An analyzer's probe arm carries a heater, a circuit board and a thin tube on top of a flat beam. They need a cover that wipes clean. Datum: the arm's post axis at x 0, the beam's underside at z 0.

- The beam is 5 thick and 20 wide, with round ends centred at x 0 and x 138.9.
- One 2.9 mm tapping screw comes up through the beam at x 68. It passes a spacer that ends at z 17, and its tip reaches z 25.
- Keep clear of the board (18 wide, x 75 to 121, z 8 to 10), of leads up to z 24 between x 0 and 88 and up to z 22 from there to x 140, and of the tube at x 138.9, which rises to z 26.3 when the needle hits something. Leads and tube pass the screw at least 4 mm from its axis.
- Screw heads in the hood pass above at z 40.
- The arm swings at 180°/s; nothing else loads the cover.
- 500 a year, in a visible place.

A deep, closed, rounded shell with a screw boss inside is a moulding; ABS gives a good surface and bears wiping. The tool is small and simple, because everything draws in one direction and the parting line is the rim.

The shell is 25 wide at the rim with 1.8 mm walls, so it slips over the beam with 0.7 mm each side at the rim and 0.57 at the beam's upper edge. Its rim ends level with the beam's underside and hides the edge. The sides lean 1.5° for release, and the top edges are rounded at R6.

The top falls from z 33 at the post to 29 at the needle. Inside, that leaves 0.9 mm over the tube at its highest, and 7 mm to the hood's screws.

A single boss, 5.4 across, stands on the spacer and gives the screw 8 mm of thread. Its wall grows from 1.5 mm at the spacer to 1.7 at the root, where about 1.1, or 60% of the shell's, is the usual limit against sink marks; a wall that thin would leave too little round the screw.
So the pilot hole runs right up to the shell's inner face, and a groove 2 wide and 0.5 deep thins the shell to 1.3 round the boss's root. With a hole 1 mm shorter, 2.8 mm of solid plastic would lie above it, and the boss would show as a sink mark on top. The thickest spot, measured as the largest ball that fits inside the plastic, is 2.1 across; a rib of 1.1 on this shell would make it 2.0. The boss's wall is still over the limit, so a faint mark may remain.

The part in build123d (millimetres):

```python
"""Probe cover.

The post's axis is at X 0, as in the brief; the beam's underside, the brief's z 0, lies at Z 423 here.
"""

import math
from build123d import *

UP = (0, 0, 1)
STANDING = (Align.CENTER, Align.CENTER, Align.MIN)


def polar(radius, angle, about=(0, 0)):
    return (about[0] + radius * math.cos(math.radians(angle)), about[1] + radius * math.sin(math.radians(angle)))


def bearing_to(start, end):
    return math.degrees(math.atan2(end[1] - start[1], end[0] - start[0]))


def arm_angle(post, reach, centre, radius, side):
    """Where an arm points when its tip is over a turntable's circle."""
    span = math.dist(post, centre)
    return bearing_to(post, centre) + side * math.degrees(math.acos((span**2 + reach**2 - radius**2) / (2 * span * reach)))


RING = (-172, -40)
CUVETTES = 81
CUVETTE_R = 115
CUVETTE_STEP = 360 / CUVETTES
PROBE, STIRRER = (18, 100), (-6, -70)
STIRRER_REACH = 75
STIRRER_ANGLE = arm_angle(STIRRER, STIRRER_REACH, RING, CUVETTE_R, 1)
PADDLE_AT = polar(STIRRER_REACH, STIRRER_ANGLE, STIRRER)
STIR_STATION = bearing_to(RING, PADDLE_AT)
DOSE_CELLS = 10
PROBE_REACH = round(math.dist(PROBE, polar(CUVETTE_R, STIR_STATION + DOSE_CELLS * CUVETTE_STEP, RING)), 1)
PROBE_BEAM = (423, 428)
PROBE_TOP = 456
PROBE_W = 25
COVER_T = 1.8
PROBE_BOSS_X = 68
COVER_SPACER_H = 12
BOSS_GROOVE = (2, 0.5)  # width and depth, in the shell round the boss's root


def level(z):
    return Plane.XY.offset(z)


def across_y(y):
    return Plane.XZ.offset(-y)


def aim(point, way):
    return Plane(point, z_dir=way).location


def taper(points, way, d0, d1, length, mode=Mode.ADD):
    with Locations(*[aim(p, way) for p in points]):
        Cone(d0 / 2, d1 / 2, length, align=STANDING, mode=mode)


def cover_body(reach, width, rim, top, fall, edge, inset):
    """An arm cover's outer shape, or the room inside it; the top falls toward the tip."""
    below, draft = 16, 1.5
    with BuildPart() as body:
        with BuildSketch(level(rim - below)):
            with Locations((reach / 2, 0)):
                SlotCenterToCenter(reach, width - 2 * inset + 2 * below * math.tan(math.radians(draft)))
        extrude(amount=top - rim + below + 2, taper=draft)
        split(bisect_by=Plane((0, 0, top - inset), z_dir=(fall, 0, reach)), keep=Keep.BOTTOM)
        fillet(body.faces().sort_by(Axis.Z)[-1].edges(), edge - inset)
    return body.part


PROBE_COVER = (PROBE_REACH, PROBE_W, PROBE_BEAM[0], PROBE_TOP, 4, 6)
PROBE_COVER_RIM = [(-30, PROBE_BEAM[0]), (PROBE_REACH + 30, PROBE_BEAM[0])]


def under_rim(rim, depth=60):
    with BuildPart() as below:
        with BuildSketch(across_y(40)):
            Polygon(*rim, (rim[-1][0], rim[-1][1] - depth), (rim[0][0], rim[-1][1] - depth), align=None)
        extrude(amount=80)
    return below.part


sizes = PROBE_COVER
rim = PROBE_COVER_RIM
boss_x = PROBE_BOSS_X
seat = PROBE_BEAM[1] + COVER_SPACER_H

reach, _, _, top, fall, _ = sizes
height = top - fall * boss_x / reach - COVER_T - seat
root, (width, depth) = 5.4 + height / 40, BOSS_GROOVE
with BuildPart() as cover:
    add(cover_body(*sizes, 0))
    add(cover_body(*sizes, COVER_T), mode=Mode.SUBTRACT)
    add(under_rim(rim), mode=Mode.SUBTRACT)
    # the groove follows the sloping top; the boss then fills its middle
    taper([(boss_x, 0, seat + height - 1)], (fall, 0, reach), root + 2 * width + 0.2, root + 2 * width, 1 + depth, Mode.SUBTRACT)
    taper([(boss_x, 0, seat)], UP, 5.4, root, height + 1)
    taper([(boss_x, 0, seat)], UP, 2.35, 2.35 - height / 100, height, Mode.SUBTRACT)  # up to the shell's inner face

result = cover.part
```
